Two 12 V lead batteries, 195 × 130 × 165 mm and 11 kg each, stand end to end in the robot's hull. They must not knock about on kerbs, yet makers' cases differ by up to 2 mm either way. There is a nominal 7 mm gap at three places lengthwise: rib to battery, battery to battery, battery to rib. Another 7 mm lies between the battery tops and a 30 mm wide metal strap that runs along their middle. I'd like one part that fills all of these, two per battery under the strap and one in each lengthwise gap. The terminals stand 40 mm to one side of the middle. Allow 3 g lengthwise with both batteries pushing the same way. The batteries are changed every few years. 175 a year.

A part that suits gaps of uncertain width has to be soft, so this is a foam block, die cut from sheet and glued to battery or strap so that it lifts out with them.

It is 10 mm thick and squeezed to 7 mm in a nominal gap. If a case is 2 mm low or high, the gap is 9 or 5 mm, and the foam is still squeezed by 1 to 5 mm. A fresh pad never goes loose and never packs solid. Foam that is held squeezed for years takes a set, though: a pad kept at 5 mm that springs back by only half ends up 7.5 mm thick, and would be loose in a 9 mm gap. So all seven pads are renewed with the batteries, those on the strap too.

The 30 mm width matches the strap and stays well clear of the terminals. At 90 mm long, two pads fit along a 195 mm battery, and one fits upright on its 165 mm end.

Lengthwise, 22 kg at 3 g pushes with 647 N on 90 × 30 mm, or 0.24 MPa, so the foam has to be a firm grade. The corners are rounded to 3 mm, so they don't peel as the battery slides in.

CAD program (CadQuery, mm):

```python
"""Battery pad."""

import cadquery as cq

CUSHION = (90, 30, 10)

result = (
    cq.Workplane("XY")
    .box(*CUSHION, centered=(True, True, False))
    .edges("|Z")
    .fillet(3)
)
```
